A camera looks straight up into a curved mirror and so sees the whole horizon. I need the piece that holds the mirror over the lens without blocking that view. Datum: the shoulder of the lens adapter, z up. The adapter has a 66 mm rim and a spigot 59.9 mm across and 4 mm high. At the top, a cap with a 70 mm flange must seat at z = 80. Its plug, 59.9 mm across, reaches down to z = 70, and four M3 thumb screws go into it radially at z = 75, 90 degrees apart. The mirror hangs from the plug: 58 mm across, reflecting from z = 53 to 69. Cap and mirror weigh under 0.2 kg and must stay on the lens's axis. The cap comes off for cleaning. Indoors, 20 a year.

Posts would cut the horizon into sectors, so I use a complete clear tube. Cast acrylic turns cleanly and polishes clear, and at 20 a year turning needs no mould.

The bore is 60 mm throughout. It fits spigot and plug with 0.1 mm of play, which centres the mirror, and passes the 58 mm mirror with 1 mm all round. The length is the 80 mm that the cap's seat asks for. The spigot only centres the tube and can't hold it down, so the tube is glued to the adapter's rim and spigot with epoxy; for cleaning, the cap alone comes off.

The outside starts at 66 mm, flush with the adapter's rim, and widens evenly to 70 mm at z = 70. A straight collar of the cap's diameter follows. The wall thus grows from 3 mm to 5 mm, and the four 3.4 mm screw holes sit in its thickest part. Collar and holes lie beside the cap's plug, above the mirror's reflecting face, so only smooth, polished wall stands in the view.

The model, in build123d:

```python
"""Clear tube."""

from build123d import *

CLEAR = {3: 3.4, 4: 4.5, 5: 5.5, 6: 6.6, 8: 9}  # clearance holes
CLEAR_D = (66, 70)
CLEAR_BORE = 60
CLEAR_L = 80
CLEAR_COLLAR = 10
CAP_SCREW_DROP = 5


def facing(at, way, x=None):
    """A place whose z axis points that way."""
    return Location(Plane(origin=at, z_dir=way, x_dir=x))


def turned(points):
    """Half section of a round piece, from (radius, z) points."""
    with BuildSketch(Plane.XZ) as section:
        Polygon(*points, align=None)
    return section.sketch


def clear_profile():
    return [(CLEAR_D[0] / 2, 0), (CLEAR_D[1] / 2, CLEAR_L - CLEAR_COLLAR), (CLEAR_D[1] / 2, CLEAR_L)]


with BuildPart() as tube:
    revolve(turned(clear_profile() + [(CLEAR_BORE / 2, CLEAR_L), (CLEAR_BORE / 2, 0)]), Axis.Z)
    with Locations(*[facing((0, 0, CLEAR_L - CAP_SCREW_DROP), way) for way in ((1, 0, 0), (0, 1, 0))]):
        Hole(CLEAR[3] / 2, CLEAR_D[1])

result = tube.part
```
